Under each blade disc of a mower there is a round opening in the guard, 70 mm across. We need something that closes it against stones, and against the hand that lifts the cutting block, and spins with the blades at 6,000 rpm. The whole disc drops out through that opening when blades are changed, so your part must pass it.

From the spindle's axis: three M4 blade screws at 23 mm radius, at 0, 120 and 240°, can hold it. It lies 2 mm below the blade disc. Three more M4 screws hold that disc, at 14 mm radius and 60, 180 and 300°. Their 7.6 mm heads are 2.2 mm high. To free the disc, a key slackens them and the disc turns 36° under them, clockwise seen from above, your part with it. 450 a year.

A flat disc of 66 mm passes the opening and leaves a 2 mm gap round its edge. There is no hole in the middle. Three 4 mm holes let in the key for the disc screws, and a screw's head stands less than 1 mm above each, so a stone that enters one stops there.

It is laser cut from 2 mm 5052 aluminium, grooved on a mill and tumbled, since a hand touches it. At 6,000 rpm any weight off centre shakes the head: this disc has about 17 g, where stainless would have nearly three times as much.

The heads of the disc screws stand 2.2 mm high in a 2 mm gap, so they would foul a plain plate. Three curved grooves in the upper face, 8.2 mm wide and 1 mm deep at 14 mm radius, give them room through the 36° turn, with 0.8 mm to spare. Slots right through would let in stones under 8 mm, and the hand too: a blade that has swung back on its screw lays its cutting edge across that place, 3 mm above the disc's underside, where a fingertip could touch it. The heads stay above this disc when it drops, so the grooves can keep a 1 mm floor, with only the key's hole under each head.

The heads don't pass those holes. At the first assembly the disc screws therefore go in before the disc, which is put over them and turned, as after a change of blades. The mower's manual must call for cut-resistant gloves whenever the block is lifted or blades are changed, since the blades swing out to 50 mm from the axis, well past this disc.

Three 4.5 mm holes take the blade screws, so the part needs no fasteners of its own.

The part in build123d (millimetres):

```python
"""Skid disc. Shuts the guard's opening under the blades against stones, and against the hand that lifts the block."""

import math
from build123d import *

THIN_SHEET = 2
KEYHOLE_R = 14
KEYHOLE_TURN = 36
KEYHOLE_MOUTH = 8.2
BLADE_PIVOT = 23
SKID_D = 66
SKID_FLOOR = 1  # left under the grooves for the disc screws' heads
KEY_HOLE_D = 4  # for the 2.5 mm key of the disc screws
CLEAR = {3: 3.4, 4: 4.5, 5: 5.5, 6: 6.6, 8: 8.5}


def polar(r, degrees):
    return r * math.cos(math.radians(degrees)), r * math.sin(math.radians(degrees))


def pierce(points, d):
    with Locations(*points):
        Circle(d / 2, mode=Mode.SUBTRACT)


KEYHOLE_ANGLES = (60, 180, 300)
BLADE_ANGLES = (0, 120, 240)
KEYHOLES = [polar(KEYHOLE_R, a) for a in KEYHOLE_ANGLES]
BLADE_PIVOTS = [polar(BLADE_PIVOT, a) for a in BLADE_ANGLES]


def disc_slots(wide):
    for angle in KEYHOLE_ANGLES:
        SlotArc(Edge.make_circle(KEYHOLE_R, start_angle=angle, end_angle=angle + KEYHOLE_TURN), wide, mode=Mode.SUBTRACT)


with BuildPart() as part:
    with BuildSketch():  # the floor, which keeps stones and fingertips from the blades
        Circle(SKID_D / 2)
        pierce(BLADE_PIVOTS, CLEAR[4])
        pierce(KEYHOLES, KEY_HOLE_D)
    extrude(amount=SKID_FLOOR)
    with BuildSketch(Plane.XY.offset(SKID_FLOOR)):  # the grooves, in which the heads of the disc screws pass
        Circle(SKID_D / 2)
        pierce(BLADE_PIVOTS, CLEAR[4])
        disc_slots(KEYHOLE_MOUTH)
    extrude(amount=THIN_SHEET - SKID_FLOOR)

result = part.part
```
